A fold-down door has an inner skin of 2 mm aluminium, too thin to hold the screws of the parts mounted on it. Behind the skin, four identical pieces must hold them: one for each of two arms, one for each of two tray rails. Heights are from the bench with the door shut.

- Arm: M5 screws at 257 and 353 mm. Its foot's lower edge is at 245 mm. With the door open, a stay pulls it toward the hinge with 456 N, 82 mm off the skin.
- Rail: M5 screws at 286, 426, 566 and 591.75 mm. Each rail carries half of an 18 kg tray.
- All screws reach 9 mm or more past the skin.
- The door's hollow runs from 217 to 648 mm. A circuit board lies 28 mm behind the skin.
- Beside each rail's screw line, a post begins 12 mm away.
- 3,200 a year.

The arm sets the load. Its foot tips about its lower edge, and the upper screw, 108 mm away, must hold it: 456 N x 82 mm / 108 mm = about 350 N. One turn of thread would hold that. But tightening an M5 screw pulls over ten times as hard, with some 4 kN, and the thread for that needs depth, so the part is a solid bar.

It is 6063-T6 flat bar, 20 x 15 mm, sawn to 419 mm, tapped and welded behind the skin, then powder coated with the door, with plugs in the threads that will take screws. Aluminium can be welded to the skin. At 15 mm deep it takes the full reach of the screws and still leaves 13 mm to the circuit board; at 20 mm wide it clears the post by 2 mm.

The bar runs nearly the full height of the door, so it spreads the load along the skin. Half the tray's weight in mid-length gives only about 16 MPa at a screw hole. The arm bends its bar harder: 456 N x 82 mm = 37.4 Nm, on a bar held only at its ends, gives about 46 MPa at the hole at 353 mm. Beside a weld 6063 yields at about 65 MPa, so the bar holds in both places.

All six M5 holes lie on the centre line of every bar. Arms and rails each use their own, and one piece fits all four places.

The model, in OpenSCAD:

```openscad
// Door backing. One lies behind each arm and each rail.

$fn = 96;

TOP = 650;
DOOR_Z = 215;
RIB_W = 20;
HINGE_R = 4;
HINGE = [-HINGE_R, DOOR_Z - HINGE_R];
RAIL_Z = 426;
RAIL_SCREWS = [-140, 0, 140];
ARM_SCREWS = [[432, 257], [432, 353]];
BACKING_T = 15;
CENTRE_Y = 292;
OFFSET = 12.5;
TABLE_Y = CENTRE_Y + OFFSET;
TRAY_Y = 235;
TRAY_TRAVEL = 450;
RAIL_STOP = HINGE[0] + HINGE[1] + TRAY_TRAVEL + TRAY_Y - TABLE_Y + 4.25;  // a screw head on each rail ends the tray's travel
eps = 0.01;

module holes(heights, d) {
    for (z = heights)
        translate([0, eps, z])
            rotate([90, 0, 0])
                cylinder(d = d, h = BACKING_T + 2 * eps);
}

difference() {
    translate([-RIB_W / 2, -BACKING_T, DOOR_Z + 8])
        cube([RIB_W, BACKING_T, TOP - 8 - (DOOR_Z + 8)]);

    holes([for (screw = ARM_SCREWS) screw[1]], 5);
    holes([for (z = RAIL_SCREWS) RAIL_Z + z], 5);
    holes([RAIL_STOP], 5);
}
```
